Close the top of the saw's lifting hood. Coolant and abrasive sludge are thrown against it from below, the upper side is in view, and nothing may leak through. It carries only itself. It hangs on the hood's lift, so keep it under 15 kg.

A band of 2 mm stainless 304 runs round the hood's front and sides, and its top edge should end flush with the roof. Taken from the splash wall behind the hood and from the hood's centre line, the band's inner faces lie 958 mm forward and 548 mm to each side. Its two front corners are bevelled by 57 mm at 45°, with bends of 11 mm inner radius. Band and roof both stop 4 mm short of the splash wall, so that the hood can rise past it.

Three cross ribs will be fitted to the underside, 60, 350 and 640 mm from the splash wall. Forty hoods are built each year.

The roof is a flat sheet that drops into the band. Welded all round front and sides, it is tight without a gasket, and the seam can be ground flush with the band's edge. A folded rim would only double the band.

Stainless 304 stands the coolant bare and welds to the band. The outline is laser-cut: 1,096 mm wide and 954 mm deep, with corners that follow the band's bevels and its 11 mm radius, so the weld has no wide gap to fill.

The thickness follows from the weight. The sheet has 1.04 m², so 1.5 mm weighs 1.04 x 1.5 x 7.9 = 12.3 kg. At 2 mm it would be 16.4 kg, over the limit. The thin sheet is enough because the ribs leave at most 318 mm free, between the front rib and the band. It has no holes, but a bare back edge would leave the 4 mm gap to the splash wall open over 1,096 mm, and spray could escape there. So a lip of 2 mm NBR, 50 mm wide and as long as the edge, is bonded on top once the seam is ground. It reaches 14 mm back: over the gap, and 10 mm onto the splash wall's top edge and the cabinet's top cover behind it, which lie 2 mm higher than the roof. Only its front 20 mm are bonded, so that the rest can climb this step. The lip lifts off as the hood rises and settles on the cover again; under the roof's edge it would catch on the wall's top as the hood comes down. It weighs 1.096 x 0.05 x 2 x 1.3 = 0.14 kg, which makes 12.4 kg with the sheet.

The model, in build123d:

```python
"""Hood roof."""

import math
from build123d import *

SKIN, THIN = 2, 1.5  # sheet of the covers; of doors and hood
HOOD_X, HOOD_Y, HOOD_BACK, HOOD_BEVEL = 545, -955, -4, 55
BAND_PROUD = 5
PLANES = {"x": Plane.YZ, "y": Plane.XZ, "z": Plane.XY}
WAYS = {"x": Vector(1, 0, 0), "y": Vector(0, 1, 0), "z": Vector(0, 0, 1)}


def prism(sketch, start, end, axis="z", mode=Mode.ADD):
    extrude(Pos(WAYS[axis] * min(start, end)) * PLANES[axis].location * sketch, amount=abs(end - start), dir=WAYS[axis], mode=mode)


def outline(*corners):
    """A polygon; a third number rounds that corner."""
    points = [c[:2] for c in corners]
    if sum(a[0] * b[1] - b[0] * a[1] for a, b in zip(points, points[1:] + points[:1])) < 0:
        points.reverse()
    with BuildSketch() as sketch:
        Polygon(*points, align=None)
        for u, v, radius in (c for c in corners if len(c) == 3):
            fillet(sketch.vertices().sort_by_distance((u, v, 0))[0], radius)
    return sketch.sketch


def symmetric(*right_half):
    return [*right_half, *[(-c[0], *c[1:]) for c in reversed(right_half)]]


def hood_line(out=0, back=HOOD_BACK):
    """The hood's plan, so far outside its wall."""
    x, y, bevel = HOOD_X + out, HOOD_Y - out, HOOD_BEVEL + out * (1 - math.tan(math.radians(22.5)))
    return symmetric((-x, back), (-x, y + bevel), (bevel - x, y))


def hood_bends(out, t, back=HOOD_BACK):
    """The same with the inner radii of a sheet whose bends are concentric with the wall's."""
    first, *bends, last = hood_line(out, back)
    return [first, *[(*p, 8 + out - t) for p in bends], last]


with BuildPart() as roof:  # an NBR lip, bonded on top along the back edge, closes the gap to the splash wall
    prism(outline(*hood_bends(BAND_PROUD - SKIN, 0)), -THIN, 0)

result = roof.part
```
